Holds the obstacle scanner in the nose of a warehouse robot. The scanner decides when the robot stops for people, so its beam must stay level.

- Scanner: 60 mm square, 82 mm high, 250 g, with two M4 threads in its back, 20 mm apart and 42 mm above the robot's base plate.
- Base plate: steel, with two M5 threads, 18 mm apart and 22 mm behind the scanner's back.
- The scanner's underside hangs 14 mm above the base plate.
- The beam may tilt by no more than 2 mrad under the scanner's weight.
- Dry indoor air; 300 brackets a year.

An angle does the job: a foot on the base plate and an upright against the scanner's back. It is laser cut from 2 mm DC01, bent once and zinc plated.

The foot points backward, because the base threads lie behind the scanner. It is 32 mm long and 36 mm wide, and the upright is 56 mm high. The scanner's 2.5 N acts 30 mm in front, which is 0.075 N m. Over 42 mm of upright and 22 mm of foot that tilts the beam by about 1 mrad, half of what is allowed.

The foot's holes are 6 mm for M5 screws, so the scanner can be squared to the robot before they are tightened. The upper holes are 4.5 mm for M4. The bend has an inside radius of 2 mm, equal to the sheet.

CAD program (build123d, mm):

```python
"""Scanner bracket."""

import math
from build123d import *

FLOOR = 30
SHEET_T = 2
FOOT_HOLE_D = 6
BRACKET_W, BRACKET_FOOT, BRACKET_HOLES = 36, 32, [(-9, 22), (9, 22)]
SCANNER_SCREW_Z = 72
CLEAR = {3: 3.4, 4: 4.5, 5: 5.5, 6: 6.6, 8: 9, 10: 11}


def both_sides(*points):
    return [(side * x, y) for side in SIDES for x, y in points]


def spots(frame, points, z=0):
    return [frame * Pos(x, y, z) for x, y in points]


SIDES = (-1, 1)
HERE = Location()
SCANNER_HOLES = both_sides((10, SCANNER_SCREW_Z - FLOOR))
UPRIGHT = Rot(90, 0, 0)  # a bracket's outer face, in its frame


def rounds(points, d, z0, z1, frame=HERE, mode=Mode.ADD):
    with Locations(*spots(frame, points, (z0 + z1) / 2)):
        Cylinder(d / 2, abs(z1 - z0), mode=mode)


def holes(points, d, z0, z1, frame=HERE):
    rounds(points, d, z0, z1, frame, Mode.SUBTRACT)


def fold(line, thickness):
    """The section of a folded strip, with an inside radius of one thickness."""
    with BuildSketch(Plane.YZ) as section:
        with BuildLine() as middle:
            FilletPolyline(*line, radius=1.5 * thickness)
        trace(middle.edges(), thickness)
    return section.sketch


def bracket_line(height, tilt=0):
    """An angle whose outer face rises from y = 0, with its foot toward +y."""
    slope = math.tan(math.radians(tilt))
    return [(BRACKET_FOOT, SHEET_T / 2), (SHEET_T / 2 * (1 + slope), SHEET_T / 2), (SHEET_T / 2 + height * slope, height)]


SCANNER_BRACKET_LINE = bracket_line(56)
line = SCANNER_BRACKET_LINE
points = SCANNER_HOLES
d = CLEAR[4]
face = UPRIGHT

with BuildPart() as angle:
    extrude(fold(line, SHEET_T), BRACKET_W / 2, both=True)
    holes(BRACKET_HOLES, FOOT_HOLE_D, 0, SHEET_T)
    holes(points, d, 1, -8, face)

result = angle.part
```
